On the shoulder axis of a palletizing robot, this piece joins a servo motor and a reducer to the turret's cheek, and it must go on from outside with the arm already hanging in place. Taking the cheek's outer face as zero, the cheek is 48 mm thick with a 320 mm bore and sixteen M16 threads on a 360 mm circle; the reducer's fixed end lies 50 mm inside, 300 mm across, with sixteen M16 threads on a 266 mm circle and an O-ring of 236 mm bore; the motor's face lies 22 mm outside, with a 114.3 mm pilot, an O-ring of 118 mm bore round it and four M12 screws on a 200 mm circle. It passes up to 16,000 N·m, 12 mm pins clock both joints and set the arm's zero, and it must hold the reducer's grease and let it be filled, and 1,000 a year are wanted.

Two rings of screws do the work: the outer one holds the plate to the cheek, the inner one pulls the reducer against it from outside. At the inner ring 16,000 N·m means 16,000 / 0.133 / 16 = 7.5 kN per screw. An M16 tightened to about 80 kN holds 12 kN by friction at 0.15.

The shape is a 400 mm flange with a thick spigot that fills the cheek's bore with 0.2 mm of play. A 5 mm deep recess centres the reducer, and the motor's pilot is bored on the same axis.

Ductile iron, sand cast, gives this stepped disc with little to cut away. The casting already has a grease room 226 mm across, which stays inside the reducer's O-ring. Its roof is 32 mm thick, so the motor's threads end blind and can't leak. Two M10 holes through the roof serve for filling and venting.

Three 12 mm holes take the pins.

The part in CadQuery (millimetres):

```python
"""Shoulder motor plate. Z runs outward along the shoulder axis from the arm's middle plane; the cheek's outer face, the brief's zero, is at z = 260."""

import math
import cadquery as cq


def polar(r, angle):
    return r * math.cos(math.radians(angle)), r * math.sin(math.radians(angle))


PITCH = {3: 0.5, 4: 0.7, 5: 0.8, 6: 1, 8: 1.25, 10: 1.5, 12: 1.75, 16: 2, 20: 2.5}
CLEARANCE = {3: 3.4, 4: 4.5, 5: 5.5, 6: 6.6, 8: 9, 10: 11, 12: 13.5, 16: 17.5, 20: 22}  # ISO 273 medium
CAP_HEAD = {3: (5.5, 2.5), 4: (7, 3), 5: (8.5, 4), 6: (10, 5), 8: (13, 6), 10: (16, 8), 12: (18, 10), 16: (24, 14), 20: (30, 17)}
DRAFT = 1.5
LEAD_IN = 1
EDGE_BREAK = 0.5
SLIP = 0.02
PILOT_PLAY = 0.2
JOINT_DOWEL, DOWEL_LEAD, DOWEL_ROOM = (12, 24), 0.5, 2
CHEEK_OUT = 260
CHEEK_BORE = 320
PLATE_OUT = 282
CARRIER_FACE = 210
CARRIER_D = 300
FAR_PLATE_D = 400
PLATE_RECESS = 5
GREASE_ROOM_D = 226
GREASE_ROOF = 32
CARRIER_GRIP = PLATE_OUT - CARRIER_FACE - 4
FAR_PLATE_GRIP = 11
CARRIER_DOWEL = polar(266 / 2, 22.5)
CARRIER_DOWEL_PROUD = 8
FAR_PLATE_HOLES = [polar(360 / 2, 168.75), polar(364 / 2, 97.5)]
MOTOR_PILOT = 114.3
MOTOR_SCREW, MOTOR_SCREW_LENGTH, MOTOR_SCREW_GRIP = 12, 35, 18
PLATE_GREASE = [polar(101, angle) for angle in (180, 90)]  # inlet and vent


def lean(height):
    return abs(height) * math.tan(math.radians(DRAFT))


def turned(profile):
    """A solid of revolution about Z from (diameter, z) corners."""
    return (
        cq.Workplane("XZ")
        .polyline([(d / 2, z) for d, z in profile])
        .close()
        .revolve(360, (0, 0, 0), (0, 1, 0))
    )


def boss(d, z0, z1, edge=0):
    """A round boss, d across at its foot and drafted upward."""
    solid = turned([(0, z0), (d, z0), (d - 2 * lean(z1 - z0), z1), (0, z1)])
    return solid.faces(">Z").edges().fillet(edge) if edge else solid


def tapped_hole(m, depth):
    """A tapped hole, drilled three pitches deeper than the thread."""
    core, floor = round(m - PITCH[m], 2), depth + 3 * PITCH[m]
    return turned([(0, -floor - 0.18 * core), (core, -floor), (core, -depth), (m, -depth), (m, 0), (0, 0)]).val()


def dowel_hole(d, depth):
    """A dowel's hole, rising from its chamfered mouth."""
    return turned([(0, 0), (d + 2 * DOWEL_LEAD, 0), (d, DOWEL_LEAD), (d, depth), (0, depth)]).val()


def counterbore_d(m):
    return math.ceil(CAP_HEAD[m][0] + 1.5)


def level(z):
    return cq.Workplane("XY", origin=(0, 0, z))


lip = CARRIER_FACE - PLATE_RECESS
rim = PLATE_OUT - 3
spigot_d = CHEEK_BORE - PILOT_PLAY

# The plate that carries a shoulder motor outside and its reducer's carrier inside
plate = (
    boss(FAR_PLATE_D, CHEEK_OUT, rim, edge=4)
    .union(boss(CARRIER_D + 4, PLATE_OUT - 6, PLATE_OUT))
    .union(turned([(0, lip), (spigot_d - 2 * LEAD_IN, lip), (spigot_d, lip + LEAD_IN), (spigot_d, CHEEK_OUT), (0, CHEEK_OUT)]))
    .cut(boss(GREASE_ROOM_D, lip - 5, PLATE_OUT - GREASE_ROOF, edge=5))
)
plate = plate.faces(">Z").edges().chamfer(EDGE_BREAK)

# Carrier seat and motor pilot
plate = plate.cut(
    turned([(0, lip), (CARRIER_D + 2 * LEAD_IN, lip), (CARRIER_D, lip + LEAD_IN), (CARRIER_D, CARRIER_FACE), (0, CARRIER_FACE)])
).cut(
    turned([(0, CARRIER_FACE), (MOTOR_PILOT, CARRIER_FACE), (MOTOR_PILOT, PLATE_OUT - LEAD_IN), (MOTOR_PILOT + 2 * LEAD_IN, PLATE_OUT), (0, PLATE_OUT)])
)

# Clearance holes, counterbored down to the face that the head bears on
plate = (
    plate.copyWorkplane(level(rim))
    .polarArray(360 / 2, 0, 360, 16)
    .cboreHole(CLEARANCE[16], counterbore_d(16), rim - CHEEK_OUT - FAR_PLATE_GRIP)
)
plate = (
    plate.copyWorkplane(level(PLATE_OUT))
    .polarArray(266 / 2, 11.25, 360, 16)
    .cboreHole(CLEARANCE[16], counterbore_d(16), PLATE_OUT - CARRIER_FACE - CARRIER_GRIP)
)

# Motor screws and grease ports
motor_tap = tapped_hole(MOTOR_SCREW, math.ceil(MOTOR_SCREW_LENGTH - MOTOR_SCREW_GRIP + 2 * PITCH[MOTOR_SCREW]))
plate = (
    plate.copyWorkplane(level(PLATE_OUT))
    .polarArray(200 / 2, 45, 360, 4)
    .cutEach(lambda loc: motor_tap.moved(loc), True)
)
plate = plate.copyWorkplane(level(PLATE_OUT)).pushPoints(PLATE_GREASE).hole(10, GREASE_ROOF)

# The hole that the carrier's dowel is pressed into
dowel_d, dowel_length = JOINT_DOWEL
pressed = dowel_hole(dowel_d, dowel_length - CARRIER_DOWEL_PROUD + DOWEL_ROOM)
plate = (
    plate.copyWorkplane(level(CARRIER_FACE))
    .pushPoints([CARRIER_DOWEL])
    .cutEach(lambda loc: pressed.moved(loc), True)
)

# The holes that slip over dowels
slipped = dowel_hole(dowel_d + SLIP, PLATE_OUT - CHEEK_OUT)
plate = (
    plate.copyWorkplane(level(CHEEK_OUT))
    .pushPoints(FAR_PLATE_HOLES)
    .cutEach(lambda loc: slipped.moved(loc), True)
)

result = plate
```
